- Middle gear in the wheel drive of a robot vacuum. It takes the motor side's motion and passes it to the axle, slowing it 4 to 1 on each side.
- Datum: its own axis, z 0 at its inner face; mm.
- Shaft: fixed steel pin, 2 mm.
- Driven by a 12-tooth acetal pinion, module 0.6, 20 degrees, shift +0.3, 18 away, spanning z −0.4 to 3.2.
- Drives a 48-tooth acetal gear, module 0.6, shift −0.3, 18 away on the other side, spanning z 3.4 to 9.6.
- End stops at z −0.2 and z 10.
- Load: 45 N on the driven gear's teeth at peak, 17 N continuous; 336 rpm; 1,000 hours.
- Needed: 60,000 a year.

Two ratios of 4 to 1 at 18 mm centres and module 0.6 leave only one answer: 48 teeth on the input side and 12 on the output side, in one piece. Both mates are acetal, so this gear is PA6, which avoids running a plastic on itself. It is moulded complete, teeth included.

Twelve teeth would be undercut at 20 degrees; avoiding that takes a shift of about 5/17 = 0.29. I use +0.3 on the pinion and −0.3 on the wheel, which keeps both centre distances at 18 mm.

The pinion is 6.8 mm long and covers the driven gear's full 6.2 mm. At peak its root sees 45 / (6.2 × 0.6 × 0.3) = 40 MPa, and 15 MPa in steady driving. The peak is high for damp PA6 and needs a life test. Sharp corners at the tooth roots would raise the true stress well above that and let cracks start, so both sets of teeth have a root radius of 0.15 mm. The mates' tips stop 0.15 mm short of the root circles and clear it. Even with the radius the true stress stays somewhat above these sums, and the life test has to cover that.

The wheel carries a quarter of that force, so 3 mm of width is enough. A ring-shaped recess thins its web to 1.8 mm and evens out the shrinkage. The bore is 2.1 mm, to run freely on the pin.

CAD program (CadQuery, mm):

```python
"""Second gear."""

from math import acos, cos, degrees, pi, radians, sin, tan
import cadquery as cq

MODULE, PINION_TEETH, GEAR_TEETH, SHIFT, BACKLASH = 0.6, 12, 48, 0.3, 0.06
GEAR_Z, GEAR_W, GEAR_PLAY = (8.6, 5.2, 2.6), (6.2, 3, 2.2), 0.2  # output gear, second gear, first gear
ROOT_R = 0.15  # radius at the tooth roots, against cracks


def polar(r, angle):
    return r * cos(radians(angle)), r * sin(radians(angle))


def teeth(count, shift, z=0):
    """An involute wheel, pressure angle 20 degrees, with a tooth on +x."""
    r, alpha = MODULE * count / 2, radians(20)
    base, tip, root = r * cos(alpha), r + MODULE * (1 + shift), r - MODULE * (1.25 - shift)
    inv = lambda a: tan(a) - a
    half = lambda q: degrees((MODULE * (pi / 2 + 2 * shift * tan(alpha)) - BACKLASH) / (2 * r) + inv(alpha) - inv(acos(min(base / q, 1))))
    foot = (root * (root + 2 * ROOT_R)) ** 0.5  # here the root's radius meets the flank
    bend = degrees(acos(foot / (root + ROOT_R)))  # the angle that it takes up on the root circle
    low = max(base, foot)
    middle = (low + tip) / 2

    def root_middle(a, s):
        """The point halfway along the root's radius."""
        angle = a + s * (half(low) + bend)
        x, y = polar(root + ROOT_R, angle)
        dx, dy = polar(ROOT_R, angle - s * (135 + bend / 2))
        return x + dx, y + dy

    profile = cq.Workplane("XY", origin=(0, 0, z))
    for k in range(count):
        a = 360 * k / count
        start = polar(root, a - half(low) - bend)
        profile = profile.lineTo(*start) if k else profile.moveTo(*start)
        profile = profile.threePointArc(root_middle(a, -1), polar(foot, a - half(low)))
        if foot < low:
            profile = profile.lineTo(*polar(low, a - half(low)))
        profile = (
            profile.threePointArc(polar(middle, a - half(middle)), polar(tip, a - half(tip)))
            .lineTo(*polar(tip, a + half(tip)))
            .threePointArc(polar(middle, a + half(middle)), polar(low, a + half(low)))
        )
        if foot < low:
            profile = profile.lineTo(*polar(foot, a + half(low)))
        profile = profile.threePointArc(root_middle(a, 1), polar(root, a + half(low) + bend))
    return profile.close()


def cluster_gear(stage):
    """A wheel with the pinion that drives the wheel before it in GEAR_Z."""
    width, top = GEAR_W[stage], GEAR_Z[stage - 1] + GEAR_W[stage - 1] + GEAR_PLAY - GEAR_Z[stage]
    wheel = teeth(GEAR_TEETH, -SHIFT).extrude(width)
    pinion = teeth(PINION_TEETH, SHIFT, width).extrude(top - width)
    bore = cq.Workplane("XY", origin=(0, 0, -1)).circle(2.1 / 2).extrude(top + 2)
    recess = cq.Workplane("XY", origin=(0, 0, 1.8)).circle(11.5).circle(5).extrude(width + 1 - 1.8)
    return wheel.union(pinion).cut(bore).cut(recess)


result = cluster_gear(1)
```
